This part closes the rear of an 80 mm square servo motor, holds the shaft's rear bearing and carries the encoder. Heights count from its joint with the housing, positive rearward.

- Housing: bore 75.2, widened to 76.3 over the last 1.5; a window in its wall begins at -4.65. Outline 80 square, corner channels 25.6 from the axis. Eight M3 threads on an 81.5 circle, at 30° and 60° in each quadrant: the first four hold this part, the others the cover.
- Bearing: 32 x 9, from -10.5 to -1.5. It carries 174 N and must slide; a 65 N wave washer behind it needs 1.5.
- Shaft: 12 diameter.
- Cover: seats at +3.5, bore 70, with a step for a 1.5 cord.
- Encoder carrier: seats at +5, spigot 25.9 x 1.3, three M2.5 screws at radius 22.5 (30°, 150°, 270°), reaching 5.9 in.

Washed-down machine, about 100 °C. 60,000 a year.

One piece must centre the bearing, the cover and the encoder, so I die-cast it in A380 and turn the seats from both sides. The volume pays for the die.

The spigot is 75.16 mm, 0.04 under the housing's bore, and 4.5 long, so it stops short of the window. Its groove leaves 1.15 mm for a 1.5 mm O-ring, a squeeze of 23 %. On the other side a 69.96 mm platform centres the cover. All eight screw holes lie outside both seals.

The bearing seat is 32.00 to 32.025 mm, free enough to slide, and 10.5 deep: 9 for the bearing and 1.5 for the washer. A 14 mm hole clears the shaft by 1 mm all round.

The web is 3.5 mm thick, with five ribs to the bearing hub. Bosses at the encoder screws give 6.5 mm of metal for their 5.9 mm reach.

CAD program (FreeCAD, mm):

```python
"""Rear shield."""

import FreeCAD as App
import Part
from FreeCAD import Vector
from math import cos, radians, sin, tan

FRAME = 80
HOUSING_L = 74.5
SHIELD_T = 3.5
CHANNEL_REAR = 25.6
ROOT_REAR = 7.2
EDGE_R = 3
STOCK = 0.4  # on cast faces that are machined
LEAD_IN = 0.4
SCREW_CIRCLE, SHIELD_SCREW_ANGLE, COVER_SCREW_ANGLE = 81.5, 30, 60
SCREW_HOLE = 3.4
SEAT_PLAY = 0.02
RIB_T = 2.4
SPIGOT_D = 75.2
SPIGOT_L = 4.5
REAR_BEARING = (15, 32, 9)
REAR_BEARING_Z = 64
CORD_ROOM = 1.15
CORD_GROOVE = 2
GROOVE_Z, SPIGOT_ID, FIT_PLAY = -3.3, 69, 0.04
SHIELD_HUB_D, SHIELD_WEB_Z, SHIELD_HOLE = 39, 1.5, 14
PLATFORM_D, PLATFORM_Z, RECESS_D = 70, 5, 26
SHIELD_RIBS, SHIELD_BOSS_Z = (30, 150, 210, 270, 330), -1.5
CARRIER_R = 22.5
CARRIER_ANGLE = 30


def polar(r, angle):
    return r * cos(radians(angle)), r * sin(radians(angle))


def screw_places(angle):
    return [polar(SCREW_CIRCLE / 2, angle + 90 * k) for k in range(4)]


def revolved(*points):
    """A profile of (radius, z) points, revolved about Z."""
    corners = [Vector(r, 0, z) for r, z in points]
    profile = Part.Face(Part.makePolygon(corners + corners[:1]))
    return profile.revolve(Vector(0, 0, 0), Vector(0, 0, 1), 360)


def discs(d, z, height, taper, places=((0, 0),)):
    """Drafted discs that narrow from z towards z + height."""
    end = d / 2 - abs(height) * tan(radians(taper))
    return [Part.makeCone(d / 2, end, abs(height), Vector(x, y, z), Vector(0, 0, height)) for x, y in places]


def body_outline(z, channel=CHANNEL_REAR, root=ROOT_REAR, inset=0):
    """The square of the frame with its four corner channels."""
    half, side, root, edge = FRAME / 2 - inset, channel - inset, root + inset, EDGE_R - inset
    bulge, hollow = edge * (1 - cos(radians(45))), root * (1 - cos(radians(45)))
    quarter = [
        (half, edge - side), (half, side - edge),
        (half - bulge, side - bulge), (half - edge, side), (side + root, side),
        (side + hollow, side + hollow), (side, side + root), (side, half - edge),
        (side - bulge, half - bulge), (side - edge, half),
    ]
    edges = []
    for k in range(4):
        turn = App.Rotation(Vector(0, 0, 1), 90 * k)
        p = [turn.multVec(Vector(x, y, z)) for x, y in quarter]
        for i in (0, 3, 6):
            edges.append(Part.LineSegment(p[i], p[i + 1]).toShape())
            edges.append(Part.Arc(p[i + 1], p[i + 2], p[i + 3]).toShape())
    return Part.Wire(edges)


def rib_outline(z, inset=0):
    middle = (SHIELD_HUB_D + SPIGOT_ID) / 4
    x = (SPIGOT_ID - SHIELD_HUB_D) / 4 + 1 - inset
    y = RIB_T / 2 - inset
    return Part.makePolygon([Vector(middle + a * x, b * y, z) for a, b in ((-1, -1), (1, -1), (1, 1), (-1, 1), (-1, -1))])


def carrier_places():
    return [polar(CARRIER_R, CARRIER_ANGLE + 120 * k) for k in range(3)]


def shield_casting():
    spigot, hub, seat, hole = SPIGOT_D / 2 + STOCK, SHIELD_HUB_D / 2, REAR_BEARING[1] / 2 - 0.3, SHIELD_HOLE / 2
    hub_end, top, recess = REAR_BEARING_Z - HOUSING_L, PLATFORM_Z + STOCK, RECESS_D / 2 - STOCK
    boss_h = SHIELD_BOSS_Z - SHIELD_WEB_Z

    casting = Part.makeLoft([body_outline(-STOCK), body_outline(SHIELD_T + STOCK, inset=0.08)], True, True)
    platform = discs(PLATFORM_D + 2 * STOCK + 0.1, SHIELD_T + STOCK, PLATFORM_Z - SHIELD_T, 4)
    rim = revolved((0, -STOCK), (spigot + 0.1, -STOCK), (spigot - 0.1, -SPIGOT_L - STOCK), (0, -SPIGOT_L - STOCK))
    casting = casting.multiFuse(platform + [rim]).removeSplitter()
    casting = casting.cut(revolved((hub, SHIELD_WEB_Z), (SPIGOT_ID / 2 - 0.5, SHIELD_WEB_Z),
                                   (SPIGOT_ID / 2, -SPIGOT_L - STOCK), (hub, -SPIGOT_L - STOCK)))

    rib = Part.makeLoft([rib_outline(SHIELD_WEB_Z), rib_outline(SHIELD_BOSS_Z, abs(boss_h) * tan(radians(6)))], True, True)
    ribs = [rib.rotated(Vector(0, 0, 0), Vector(0, 0, 1), angle) for angle in SHIELD_RIBS]
    hubs = discs(SHIELD_HUB_D + 1.2, SHIELD_WEB_Z, hub_end - SHIELD_WEB_Z, 3)
    bosses = discs(6.5, SHIELD_WEB_Z, boss_h, 6, carrier_places())
    casting = casting.multiFuse(hubs + ribs + bosses).removeSplitter()

    return casting.cut(revolved((0, hub_end), (seat, hub_end), (seat - 0.55, -STOCK), (hole - STOCK, -STOCK), (hole - STOCK - 0.35, SHIELD_T + STOCK),
                                (recess - 0.2, SHIELD_T + STOCK), (recess, top), (0, top)))


def shield_spigot_profile():
    spigot = (SPIGOT_D - FIT_PLAY) / 2
    return [(spigot - LEAD_IN, -SPIGOT_L), (spigot, -SPIGOT_L + LEAD_IN), (spigot, 0)]


def shield_seat_profile():
    seat, hub_end = (REAR_BEARING[1] + SEAT_PLAY) / 2, REAR_BEARING_Z - HOUSING_L
    return [(seat + LEAD_IN, hub_end), (seat, hub_end + LEAD_IN), (seat, 0), (SHIELD_HOLE / 2, 0), (SHIELD_HOLE / 2, PLATFORM_Z)]


def shield_rear_profile():
    platform, recess = (PLATFORM_D - FIT_PLAY) / 2, RECESS_D / 2
    return [(platform, SHIELD_T), (platform, PLATFORM_Z - 0.2), (platform - 0.2, PLATFORM_Z), (recess + 0.3, PLATFORM_Z), (recess, PLATFORM_Z - 0.3), (recess, SHIELD_T)]


def holes(d, places):
    return [Part.makeCylinder(d / 2, 16, Vector(x, y, -8)) for x, y in places]


groove, seat = SPIGOT_D / 2 - CORD_ROOM, shield_seat_profile()
shield = shield_casting()
shield = shield.cut(revolved((30, -6), (30, -SPIGOT_L), *shield_spigot_profile(), (FRAME, 0), (FRAME, -6)))
shield = shield.cut(revolved((groove, GROOVE_Z), (FRAME, GROOVE_Z), (FRAME, GROOVE_Z + CORD_GROOVE), (groove, GROOVE_Z + CORD_GROOVE)))
shield = shield.cut(revolved(*seat, (0, PLATFORM_Z), (0, seat[0][1])))
shield = shield.cut(revolved((FRAME, 7), (FRAME, SHIELD_T), *shield_rear_profile(), (0, SHIELD_T), (0, 7)))
shield = shield.cut(holes(SCREW_HOLE, screw_places(SHIELD_SCREW_ANGLE) + screw_places(COVER_SCREW_ANGLE)))
shield = shield.cut(holes(2.5, carrier_places()))  # M2.5

result = shield.removeSplitter()
Part.show(result)
```
